A cross shaft under a mower's deck raises and lowers the machine, turned by a lever; design the hub that joins lever and shaft. The shaft is 22 across, with a 6 × 6 × 50 parallel key whose top stands 13.5 from the axis. The key is laid into a long seat beside the hub and slid under it, then has to be kept there. The lever is a 6 mm steel plate, welded on at mid-length. Reversing torque reaches 280 N m. The deck is 34 above the axis, and a bearing boss begins 52 to one side of the lever. 400 a year, in dirt and wet.

The torque settles the length. At the shaft's surface 280 N m is 25.5 kN, and the key bears on the hub over about 2.9 × 50 mm, so the pressure is about 176 MPa. S355 takes that with a factor of two, and it welds. The hub is 56 long, which covers the whole key.

It is turned to 40 mm outside, leaving about 6 mm of wall over the keyway and 14 mm to the deck. The bore is 22.1, so the hub slides along the shaft, and the keyway runs right through to let the key in from the side. An M6 set screw presses on the key, 16 mm from the middle, clear of the lever and its weld. It holds the key and also stops the hub from wandering.

The part in build123d (millimetres):

```python
"""Crank hub."""

from build123d import *

UP = (Align.CENTER, Align.CENTER, Align.MIN)
SHAFT_D = 22
CRANK_HUB_D = 40
CRANK_HUB_L = 56
SET_SCREW_OFF = 16
CRANK_HUB_BORE = SHAFT_D + 0.1
LIFT_KEY = 6
LIFT_KEY_TOP = 13.8


def rounded(corners, radius):
    """A polygon with round corners: one radius, or one for each corner."""
    radii = radius if isinstance(radius, (list, tuple)) else [radius] * len(corners)
    if sum(a[0] * b[1] - a[1] * b[0] for a, b in zip(corners, corners[1:] + corners[:1])) < 0:
        corners, radii = corners[::-1], radii[::-1]
    with BuildSketch() as shape:
        Polygon(*corners, align=None)
        for corner, r in zip(corners, radii):
            if r:
                fillet(shape.vertices().sort_by_distance((*corner, 0))[0], r)
    return shape.sketch


def keyway(width, top):
    return rounded([(0, -width / 2), (top, -width / 2), (top, width / 2), (0, width / 2)], 0)


def side(x):
    """The plane at x, seen with y to the right and z up."""
    return Plane.YZ.offset(x)


with BuildPart() as hub:
    Cylinder(CRANK_HUB_D / 2, CRANK_HUB_L)
    Hole(CRANK_HUB_BORE / 2)
    chamfer(hub.edges().filter_by(GeomType.CIRCLE), 0.5)
    extrude(keyway(LIFT_KEY, LIFT_KEY_TOP), CRANK_HUB_L, both=True, mode=Mode.SUBTRACT)
    with Locations(side(0)):
        with Locations((0, -SET_SCREW_OFF)):
            Cylinder(3, CRANK_HUB_D, align=UP, mode=Mode.SUBTRACT)

result = hub.part
```
